Please design the closure of a spring cylinder through which its rod comes out. Datum is the end face of the steel tube, 219 mm outside and 207.8 inside; z points outwards.

- Two nested springs press outwards on a seat at z = −8, with 11 to 26 kN. They measure 202 mm outside with 23 mm wire, and 150 mm with 18 mm wire. The inner one needs centring.
- The chromed rod is 40 mm thick and runs in a bronze bush of 46 mm outside and 40 long. A flat rubber wiper, 4 mm thick and made for a bore of 66 mm, lies on the bush's outer end.
- With the rod right in, its 60 mm thick end fitting dips to z = −16, and spanner flats on the rod to −30. Neither may touch the wiper.
- The rod slides in and out by 291 mm and displaces air, which must be free to pass.

The closure goes on last, against the springs, and never comes off. 400 a year.

As it never comes off, the end is welded to the tube, so it is S355, turned from a sawn disc. A spigot of 207.2 mm centres it in the bore, and a 219 mm rim meets the tube's face for the weld. With a 5 mm throat, 26 kN pull on the weld with only about 8 MPa. The groove for that throat is a bevel of 5 mm at 45 degrees on the rim's outer edge at z = 0: if rim and tube met flush and square, a weld laid on the closed joint couldn't be relied on to reach 5 mm deep. Inside the bevel, 0.6 mm of the tube's 5.6 mm wall still bears on the rim, so the end can be pressed home before it is welded.

The springs sit on the spigot's inner face. From there a boss of 110 mm reaches inwards; it fits the inner spring's 114 mm and also houses the bush, so the rod is guided without adding length outside.

The dipping end fitting sets the depths. A 100 mm recess goes down to z = −22, 6 mm beyond the fitting. The wiper's seat lies at −44, so its top is still 10 mm from the spanner flats. A 4 mm collar with a 42 mm hole stops the bush at its inner end. Three 10 mm holes, which open into the gap between the two springs, let the air in and out.

The part in CadQuery (millimetres):

```python
"""Cylinder end."""

import cadquery as cq

CAN_D = 219
CAN_FLOOR = 14
CAN_SPIGOT = 8
CAN_BORE = 207.8  # honed
GUIDE_D = 110
WELD_BEVEL = (5, 5)  # the groove for the weld to the tube, in the rim's edge: how deep, how long

BUSH_D, BUSH_LENGTH, WIPER_D, WIPER_SEAT = 46, 40, 66, CAN_FLOOR - 58  # with the rod right in, its end fitting and the flats stay clear of the wiper
BUSH_SEAT = WIPER_SEAT - BUSH_LENGTH
GUIDE_END = BUSH_SEAT - 4

# corners (diameter, z)
outside = [
    (GUIDE_D - 6, GUIDE_END),
    (GUIDE_D, GUIDE_END + 3),
    (GUIDE_D, -CAN_SPIGOT),
    (CAN_BORE - 0.6, -CAN_SPIGOT),
    (CAN_BORE - 0.6, 0),
    (CAN_D - 2 * WELD_BEVEL[0], 0),
    (CAN_D, WELD_BEVEL[1]),
    (CAN_D, CAN_FLOOR - 3),
    (CAN_D - 6, CAN_FLOOR),
]
bore = [
    (44, GUIDE_END),
    (42, GUIDE_END + 1),
    (42, BUSH_SEAT),
    (BUSH_D, BUSH_SEAT),
    (BUSH_D, WIPER_SEAT),
    (WIPER_D, WIPER_SEAT),
    (WIPER_D, CAN_FLOOR - 36),
    (100, CAN_FLOOR - 36),
    (100, CAN_FLOOR - 3),
    (170, CAN_FLOOR - 3),
    (170, CAN_FLOOR - 1),
    (172, CAN_FLOOR),
]

body = (
    cq.Workplane("XZ")
    .polyline([(d / 2, z) for d, z in outside + bore[::-1]])
    .close()
    .revolve(360, (0, 0, 0), (0, 1, 0))
)

# vents
vents = (
    cq.Workplane("XY", origin=(0, 0, CAN_FLOOR))
    .polarArray(76, -85, 22, 3)
    .circle(10 / 2)
    .extrude(-(CAN_FLOOR + CAN_SPIGOT + 0.5))
)

result = body.cut(vents)
```
